This piece joins two drone beams and carries a folding rotor arm. From the crossing of the beam axes, seen from the front, the beams (hollows 36 x 58 mm, upright) start 25 mm to the right and aft, and the arm points forward-left, 35° off the cross axis; its butt face lies 125 mm out, and its three pins lean 18° about the arm, tops forward. The 12 mm hinge pin (20 mm at its upper end) is 16 mm behind that face and 48 mm aft, in a 34 mm knuckle, the 8 mm latch pin (eye 9 mm wide) 14 mm behind and 50 mm to the other side, and a 5 mm stop pin for the opened latch 9 mm behind and 61 mm to that same side; a 17 mm cable sheath enters the arm from below, through a guide 35.9 mm across and 44 mm long that is glued in behind the butt face, and an M8 screw, 6 mm to the right and with its top leaning 10° that way, holds a landing leg underneath. Two M4 bolts cross the right-hand beam and its plug 69 mm out, 20 mm above and below the axis, and at the front an M4 screw holds a cover on top, 9 mm to the left and 20 mm forward. The rotor lifts 570 N at 810 mm, the latch pulls 7.1 kN, and 4,000 a year serve front left and, turned over, rear left.

The corner must turn 570 N at 810 mm into bending of two beams, and let a cable through its middle. I forge it in 6061-T6, parted at mid-height with 3° of draft, and mill only the fits.

- **Plugs:** 50 mm long and 35.6 x 57.6 mm, which leaves 0.2 mm a side for adhesive. Two M6 bolts cross each one. Pockets above and below lighten them.
- **Neck:** 64 mm wide, with a 36 mm window for the sheath. Its two walls are 9 mm at their thinnest. Taken at that all the way up, they bear 570 N x 778 mm / 14,700 mm³ = 30 MPa.
- **Head:** a 34.2 mm fork takes the knuckle and a 10 mm slot the latch eye. A 36 mm bore leads from the window to the butt face.
- **Latch pin:** 7.1 kN on 8 x 50 mm is 18 MPa.

The M8 threads for the landing leg are in both faces, so the piece also works turned over.

The model, in build123d:

```python
"""Left corner."""

import math
from functools import cache
from build123d import *

SIDES = (1, -1)
DRAFT = 1
FORGE_DRAFT = 3
LEAD_IN = 1
NODE_X, NODE_Y = 195, 400
BEAM_W, BEAM_H, BEAM_WEB, BEAM_FLANGE = 40, 70, 2, 6
PLUG_FROM, PLUG_TO, PLUG_PLAY, PLUG_BOLT, PLUG_BOLT_Z = 25, 75, 0.4, 50, 16  # epoxy fills the play in a profile to EN 12020-2, so that no joint slips under 350 N m
PLUG_W, PLUG_H, PLUG_R = BEAM_W - 2 * BEAM_WEB - PLUG_PLAY, BEAM_H - 2 * BEAM_FLANGE - PLUG_PLAY, 2
BAY_BOLT_X, BAY_BOLT_Z = 126, 20
ARM_ANGLE = 35
BUTT_AT = 125
FOLD_LEAN = 18  # front arms rise and rear arms sink as they fold, so that they pass
HEAD_FROM, HEAD_HALF, HEAD_HINGE, HEAD_LATCH = 84, 31, 61, -67
NECK_HALF, WINDOW, LEAD_BORE, LEAD_DEPTH = 32, (32, 80, 18), 36, 52
HINGE = (-16, 48)
PIN_D = 12
PIN_HEAD = 20
FORK_HALF = 17
FORK_PLAY = 0.2
LATCH = (-14, -50)
LATCH_SLOT = 10
LATCH_SWING = 34
REAM_TIGHT = 0.03
HINGE_SLOT, LATCH_FLOOR, STOP_PIN_D = (-30, 28), -24, 5
LEG_X = 189
LEG_SPLAY = 10
SHOULDER_SCREWS = [(113, -NODE_Y), (204, -420)]


def sin(angle):
    return math.sin(math.radians(angle))


def cos(angle):
    return math.cos(math.radians(angle))


def tan(angle):
    return math.tan(math.radians(angle))


def cut(shapes):
    add(shapes, mode=Mode.SUBTRACT)


def figure(points):
    """A face in XY through corners (x, y); (x, y, r) rounds one."""
    ends = []
    for before, corner, after in zip(points[-1:] + points[:-1], points, points[1:] + points[:1]):
        p, r = Vector(*corner[:2]), corner[2] if len(corner) > 2 else 0
        a, b = (Vector(*before[:2]) - p).normalized(), (Vector(*after[:2]) - p).normalized()
        half = a.get_angle(b) / 2
        ends.append((p + a * (r / tan(half)), p + (a + b).normalized() * (r / sin(half) - r), p + b * (r / tan(half))) if r else (p,))
    edges = []
    for this, following in zip(ends, ends[1:] + ends[:1]):
        edges += [Edge.make_three_point_arc(*this)] if len(this) > 1 else []
        edges += [Edge.make_line(this[-1], following[0])] if (this[-1] - following[0]).length > 1e-6 else []
    return Face(Wire(edges))


def inset(points, d):
    """The same outline, moved inward by d."""
    turn = math.copysign(1, sum(a[0] * b[1] - b[0] * a[1] for a, b in zip(points, points[1:] + points[:1])))
    out = []
    for before, corner, after in zip(points[-1:] + points[:-1], points, points[1:] + points[:1]):
        p = Vector(*corner[:2])
        a, b = (p - Vector(*before[:2])).normalized(), (Vector(*after[:2]) - p).normalized()
        q = p + Vector(-a.Y - b.Y, a.X + b.X) * (turn * d / (1 + a.dot(b)))
        out.append((q.X, q.Y, *(max(r - math.copysign(1, turn * a.cross(b).Z) * d, 0.4) for r in corner[2:])))
    return out


def oblong(x0, x1, y0, y1, *r):
    return [(x0, y0, *r), (x1, y0, *r), (x1, y1, *r), (x0, y1, *r)]


def centred(x, y, *r):
    return oblong(-x, x, -y, y, *r)


def prism(points, z0, z1):
    return Solid.extrude(Pos(0, 0, z0) * figure(points), (0, 0, z1 - z0))


def stack(*levels):
    """A solid through outlines at heights: (z, corners)."""
    return Solid.make_loft([Pos(0, 0, z) * figure(points).outer_wire() for z, points in levels], ruled=True)


def drafted(points, z0, z1, angle=DRAFT):
    """The outline at z0, drawn in by the draft on its way to z1."""
    return stack((z0, points), (z1, inset(points, abs(z1 - z0) * tan(angle))))


def forged(points, half, angle=FORGE_DRAFT):
    """The outline on the parting plane, drafted both ways."""
    return stack(*((k * half, inset(points, abs(k) * half * tan(angle))) for k in (-1, 0, 1)))


def block(x0, x1, y0, y1, z0, z1):
    return Solid.make_box(abs(x1 - x0), abs(y1 - y0), abs(z1 - z0), Plane((min(x0, x1), min(y0, y1), min(z0, z1))))


def rod(a, b, d, end_d=None):
    plane, length = Plane(a, z_dir=Vector(b) - Vector(a)), (Vector(b) - Vector(a)).length
    return Solid.make_cylinder(d / 2, length, plane) if end_d in (None, d) else Solid.make_cone(d / 2, end_d / 2, length, plane)


def post(x, y, z0, z1, d, angle=0):
    """Upright round of diameter d at z0, drawn in by the angle on its way to z1."""
    return rod((x, y, z0), (x, y, z1), d, d - 2 * abs(z1 - z0) * tan(angle))


def lathe(profile):
    """A half section (r, z) in XZ, to revolve about Z."""
    return Plane.XZ * figure(profile)


def spot(place, *point):
    return tuple((place * Pos(*point)).position)


def way(place, *direction):
    return tuple(Vector(spot(place, *direction)) - place.position)


CORE_DRILL = {3: 2.5, 4: 3.3, 5: 4.2, 6: 5, 8: 6.8, 10: 9, 12: 10.5}
PITCH = {3: 0.5, 4: 0.7, 5: 0.8, 6: 1, 8: 1.25, 10: 1, 12: 1.5}
DOWN = (0, 0, -1)


def hole(at, along, d, depth, place=Location(), **more):
    """A drilled hole; depth is to the drill's tip."""
    return dict(at=spot(place, *at), along=way(place, *along), d=d, depth=depth, **more)


def tapped(at, along, size, depth, place=Location()):
    return hole(at, along, CORE_DRILL[size], depth + 2 * PITCH[size] + size / 3, place, tap=size, tap_depth=depth, pitch=PITCH[size])


def bores(holes):
    out = []
    for h in holes:
        r, full = h.get("ream", h["d"]) / 2, h["depth"] - h["d"] / 2 / tan(59)
        thread = [(h["tap"] / 2, 0), (h["tap"] / 2, h["tap_depth"]), (r, h["tap_depth"])] if "tap" in h else [(h["countersink"] / 2, 0), (r, h["countersink"] / 2 - r)] if "countersink" in h else [(r, 0)]
        out.append(Plane(h["at"], z_dir=h["along"]) * Solid.revolve(lathe([(0, 0), *thread, (r, full), (0, h["depth"])]), 360, Axis.Z))
    return out


def mirrored(piece, plane):
    with BuildPart() as twin:
        add(piece.mirror(plane))
    return twin.part


ALONG_ARM = Rot(0, 0, -ARM_ANGLE)
HEAD = ALONG_ARM * Pos(BUTT_AT, 0, 0) * Rot(FOLD_LEAN, 0, 0)  # on the butt face; z along the hinge pin
PLUGS = [Plane((-PLUG_FROM, 0, 0), x_dir=(0, -1, 0), z_dir=(-1, 0, 0)), Plane((0, PLUG_FROM, 0), x_dir=(-1, 0, 0), z_dir=(0, 1, 0))]
HEAD_OUTLINE = oblong(HEAD_LATCH, HEAD_HINGE, -HEAD_HALF, HEAD_HALF, 4)
HINGE_GAP = oblong(HINGE_SLOT[1], 100, -FORK_HALF, FORK_HALF + FORK_PLAY, 6.5)
LATCH_GAP = oblong(-100, LATCH[1] + 15, -LATCH_SLOT / 2, LATCH_SLOT / 2, LATCH_SLOT / 2)
STOP_PIN = spot(Pos(*LATCH) * Rot(0, 0, -LATCH_SWING), 10.5, -4 - STOP_PIN_D / 2)[:2]
CORNER_HOLES = [
    hole((*HINGE, HEAD_HALF), DOWN, PIN_HEAD - 0.25, HEAD_HALF, HEAD, ream=PIN_HEAD),
    hole((*HINGE, HEAD_HALF), DOWN, PIN_D - 0.2, 2 * HEAD_HALF + 6, HEAD, ream=PIN_D),
    hole((*LATCH, HEAD_HALF), DOWN, 7.8, 2 * HEAD_HALF + 5, HEAD, ream=8 - REAM_TIGHT, countersink=8 + LEAD_IN),
    *(hole((*STOP_PIN, k * HEAD_HALF), (0, 0, -k), STOP_PIN_D - 0.2, HEAD_HALF, HEAD, ream=STOP_PIN_D - REAM_TIGHT, countersink=STOP_PIN_D + LEAD_IN) for k in SIDES),
    *(hole((-PLUG_W / 2, k * PLUG_BOLT_Z, PLUG_BOLT - PLUG_FROM), (1, 0, 0), 6.2, BEAM_W, Location(plug)) for plug in PLUGS for k in SIDES),
    *(tapped((LEG_X - NODE_X + sin(LEG_SPLAY), 0, k * (BEAM_H / 2 + cos(LEG_SPLAY))), (-sin(LEG_SPLAY), 0, -k * cos(LEG_SPLAY)), 8, 17) for k in SIDES),
    *(hole((BAY_BOLT_X - NODE_X, PLUG_W / 2, k * BAY_BOLT_Z), (0, -1, 0), 4.5, BEAM_W) for k in SIDES),
    tapped((SHOULDER_SCREWS[1][0] - NODE_X, SHOULDER_SCREWS[1][1] + NODE_Y, BEAM_H / 2), DOWN, 4, 9)]


@cache
def corner_forging():
    half, end = BEAM_W / 2 + 2.5, PLUG_TO + 3
    fore, aft = ([(*spot(ALONG_ARM, u, k * v)[:2], r) for u, v, r in ((62, NECK_HALF, 12), (84, 56, 6), (104, 56, 3))] for k in (-1, 1))
    plan = [(-end, -half, 5), (-24, -half, 10), *fore, *aft[::-1], (half, 23.5, 10), (half, end, 5), (-half, end, 5), (-half, half, 4), (-end, half, 5)]
    window = oblong(*WINDOW[:2], -WINDOW[2], WINDOW[2], 10)
    with BuildPart() as corner:
        add(forged(plan, BEAM_H / 2))
        add(ALONG_ARM * forged(oblong(HEAD_FROM + 3, BUTT_AT + 3, -77, 71, 5), 51))
        cut(ALONG_ARM * forged(window, BEAM_H / 2, -5))
        for plug in PLUGS:  # pockets that lighten the plugs
            cut([plug * Plane((0, k * BEAM_H / 2, 0), x_dir=(0, 0, k), z_dir=(0, -k, 0)) * drafted(oblong(k * 6, k * 36, -13, 13, 8), 0, 13.5, 5) for k in SIDES])
    return corner.part


@cache
def make_right_corner():
    with BuildPart() as corner:
        add(corner_forging())
        outline, length = centred(PLUG_W / 2, PLUG_H / 2, PLUG_R), PLUG_TO - PLUG_FROM
        for plug in PLUGS:
            cut(plug * (block(-40, 40, -50, 50, 0, 70) - prism(outline, 0, length - LEAD_IN) - drafted(outline, length - LEAD_IN, length, 45)))
        across = HEAD * Location(Plane.YZ)
        cut(across * (block(-110, 110, -80, 80, HEAD_FROM - BUTT_AT, 20) - prism(HEAD_OUTLINE, HEAD_FROM - BUTT_AT, 0)))
        cut([across * prism(HINGE_GAP, HINGE_SLOT[0], 1), across * prism(LATCH_GAP, LATCH_FLOOR, 1), across * post(0, 0, 1, -LEAD_DEPTH, LEAD_BORE)])
        cut(across * drafted(HINGE_GAP, -LEAD_IN, 0, -45))
        cut(bores(CORNER_HOLES))
    return corner.part


@cache
def make_left_corner():
    return mirrored(make_right_corner(), Plane.YZ)


result = make_left_corner()
```
